A thigh cuff on a leg exoskeleton has an outer skin only 0.5 mm thick and 55 mm high, which needs backing where it leaves the uprights. From an upright's centre line, the skin's outer face runs straight back for 33 mm and then turns round the leg at a radius of 68.5 mm, while it falls 0.52 mm for each mm across the leg. The inner upright is 25 mm wide and lies against the same face; both sides of the cuff take the same part, turned over. A separate bow inside the skin carries the cuff's main load of about 210 N, so this part only keeps the skin from buckling under hands and leg. There is 9 mm of room outside the skin. Twenty are needed a year, near skin and sweat.

Thickness is what the skin lacks, so this is a doubler bonded to its outside. At 1 mm it brings the wall from 0.5 to 1.5 mm, and bending stiffness goes with the cube: 27 times, if the bond holds.

It carries little load, so 5052-H32 is enough. That sheet rolls easily and, anodised, stands up to sweat. The blank is cut flat and rolled.

It starts 13 mm behind the upright's centre line, 0.5 mm clear of the upright's edge. From there it follows the skin for 20 mm straight and then through 25° of the round, at a 69 mm middle radius, about 50 mm in all. Past the corner the skin's own curve stiffens it.

The height of 44 mm leaves 5.5 mm of skin free at each edge. The strip falls with the cuff, about 3 mm over its curved part, so that these margins stay even.

The strip stands 1 mm proud of the skin where hands take hold of the cuff, and square corners and sharp edges there can scratch. So its four corners are rounded to 3 mm and its outer edges broken by 0.3 mm, ahead of anodising.

The part in build123d (millimetres):

```python
"""Cuff bracket, as it lies on the cuff's outer side. x = 0 is the upright's centre line, with the back at -x; the skin's outer face is at y = 23, with the leg beyond it; z = 0 is the middle of the strip's height along its straight."""

import math
from collections import namedtuple
from build123d import *

CLEAR = {2.5: 2.9, 3: 3.4, 4: 4.5, 5: 5.5, 8: 8.4}
PLATE_T, FORK_HALF, RING_GAP = 2.5, 22, 1.5
KNEE_INNER_Y, ANKLE_INNER_Y = 169, 143  # rings on the inner side of the leg
PAD_Y = 20
UPRIGHT_T = 3
JOGGLE = 32
CUFF_T, CUFF_H, LINER_T, BRACKET_T, BRACKET_X, BRACKET_ANGLE = 0.5, 55, 4, 1, -13, 25
BRACKET_R, BRACKET_BREAK = 3, 0.3  # corners and outer edges, where hands take hold of the cuff
BOW_T = 6
HEAD_R = 7
CUFF_MOUNT_STEP = 28
SHANK_PIN_STEP = 20
CUFF_FRONT = 33
CUFF_PLATE_H = 44
CUFF_PLATE_T = 3
STRAP_T, STRAP_X, CUFF_SCREW_X, CUFF_SCREW_Z = 1.5, 17, 25, 12
EYE_BAR = 6
HOOK_L, TAPE_W, TAPE_T = 90, 38, 1.5  # loop tape covers the whole front of the strap
THIGH_DROP = 90
Cuff = namedtuple("Cuff", "outer inner upright drop back crown bow step strap corner")
CUFFS = {
    "Thigh": Cuff(PAD_Y + CUFF_PLATE_T, KNEE_INNER_Y + JOGGLE - UPRIGHT_T, UPRIGHT_T, THIGH_DROP, 33, 38, 13, CUFF_MOUNT_STEP, 56, 38),
    "Calf": Cuff(FORK_HALF + PLATE_T + CUFF_PLATE_T, KNEE_INNER_Y - RING_GAP - PLATE_T, PLATE_T, 0, 40, 0, 13, SHANK_PIN_STEP, 44, 8),
    "Shin": Cuff(PAD_Y + CUFF_PLATE_T, ANKLE_INNER_Y - UPRIGHT_T, UPRIGHT_T, 0, 33, 0, 18, CUFF_MOUNT_STEP, 44, 22),
}
UP = (0, 0, 1)
IN = (0, 1, 0)
BASE = (Align.CENTER, Align.CENTER, Align.MIN)


def holes(mouths, way, d, depth):
    with Locations(*[Plane(mouth, z_dir=way) for mouth in mouths]):
        Cylinder(d / 2, depth, align=BASE, mode=Mode.SUBTRACT)


def pair(z, pitch=CUFF_MOUNT_STEP):
    return [(0, z - pitch / 2), (0, z + pitch / 2)]


class Band:
    """A strip that stands on edge and runs round the leg. runs are its straights and rounds in turn, measured on its middle surface: (length, 0) or (angle, radius).
    It starts at (x, y), heads along x times heading and turns toward +y, or the other way round a negative radius; it falls by slope for each mm across.
    bores: the diameter of each pair of holes, how far along it lies (from the far end if negative), and its step."""

    def __init__(self, thick, high, x, y, heading, runs, slope, bores=()):
        self.thick, self.high, self.x, self.y, self.heading, self.slope = thick, high, x, y, heading, slope
        self.runs, self.length = [], 0
        for size, radius in runs:
            start, self.length = self.length, self.length + (math.radians(size) * abs(radius) if radius else size)
            if size:
                self.runs.append((start, self.length, radius))
        self.bores = [(d, s % self.length, z) for d, s, step in bores for _, z in pair(0, step)]

    def station(self, s):
        """The cross-section's plane after s of its length."""
        along = across = turned = 0
        for start, end, radius in self.runs:
            gone = min(max(s, start), end) - start
            turn = gone / radius if radius else 0
            chord = 2 * radius * math.sin(turn / 2) if radius else gone
            along, across, turned = along + chord * math.cos(turned + turn / 2), across + chord * math.sin(turned + turn / 2), turned + turn
        return Plane((self.x + self.heading * along, self.y + across, -self.slope * across), UP, (self.heading * math.cos(turned), math.sin(turned), 0))


def rear_band(cuff, under, thick, high, x, bores=(), angle=180):
    """It begins and ends at x; under: what lies between it and the faces of the cuff. One of less than 180 degrees ends in the first round."""
    width, lead = cuff.inner - cuff.outer - thick - 2 * under, cuff.back + x
    radius = (width - cuff.crown) / 2
    rounds = [(90, radius), (cuff.crown, 0), (90, radius)] if cuff.crown else [(180, radius)]
    runs = [(lead, 0), (angle, radius)] if angle < 180 else [(lead, 0), *rounds, (lead, 0)]
    return Band(thick, high, x, cuff.outer + under + thick / 2, -1, runs, cuff.drop / width, bores)


def front_bands(cuff):
    """The strap, the loop tape on its front and the hook tape on its tail. The tapes fill the gap that the eye's bar leaves between the two."""
    y, eye, fold, r = cuff.outer + STRAP_T / 2, cuff.inner + cuff.upright + CUFF_PLATE_T / 2, (CUFF_PLATE_T + STRAP_T) / 2, cuff.corner
    front, slope, lift = eye - fold - y - 2 * r, cuff.drop / (eye - y), (STRAP_T + TAPE_T) / 2
    hook_r = r + 2 * fold - lift
    tail = HOOK_L - hook_r * math.pi / 2
    runs = [(CUFF_FRONT - STRAP_X, 0), (90, r), (front, 0), (90, r), (EYE_BAR, 0), (180, -fold), (EYE_BAR, 0), (90, -r - 2 * fold), (tail, 0)]
    return {"strap": Band(STRAP_T, cuff.strap, STRAP_X, y, 1, runs, slope, [(CLEAR[3], CUFF_SCREW_X - STRAP_X, 2 * CUFF_SCREW_Z)]),
            "loop tape": Band(TAPE_T, TAPE_W, CUFF_FRONT, y - lift, 1, [(90, r + lift), (front, 0), (90, r + lift)], slope),
            "hook tape": Band(TAPE_T, TAPE_W, CUFF_FRONT, eye + fold - lift, 1, [(90, -hook_r), (tail, 0)], slope)}


def cuff_bands(cuff):
    return {"cuff": rear_band(cuff, 0, CUFF_T, CUFF_H, HEAD_R, [(CLEAR[4], end * HEAD_R, cuff.step) for end in (1, -1)]),
            "bow": rear_band(cuff, CUFF_T, BOW_T, cuff.bow, 0),
            "filler": rear_band(cuff, CUFF_T, BOW_T, (CUFF_H - cuff.bow) / 2, -CUFF_FRONT),
            "liner": rear_band(cuff, CUFF_T + BOW_T, LINER_T, CUFF_H, -CUFF_FRONT), **front_bands(cuff)}


BANDS = {f"{name} {kind}": strip for name, cuff in CUFFS.items() for kind, strip in cuff_bands(cuff).items()}
BANDS["Cuff bracket"] = rear_band(CUFFS["Thigh"], -BRACKET_T, BRACKET_T, CUFF_PLATE_H, BRACKET_X, angle=BRACKET_ANGLE)
strip = BANDS["Cuff bracket"]

with BuildPart() as part:
    steps = 20
    with BuildSketch(*[strip.station(strip.length * k / steps) for k in range(steps + 1)]):
        Rectangle(strip.high, strip.thick)
    loft()  # straight and round in one run, so that no seam crosses the edges that are broken
    for d, s, z in strip.bores:
        holes([strip.station(s).origin + (0, -strip.thick, z)], IN, d, 2 * strip.thick)
    fillet(part.edges().sort_by(SortBy.LENGTH)[:4], BRACKET_R)
    chamfer(part.faces().sort_by(SortBy.AREA)[-1].edges(), BRACKET_BREAK)  # the outer face has the larger radius, and so the largest area

result = part.part
```
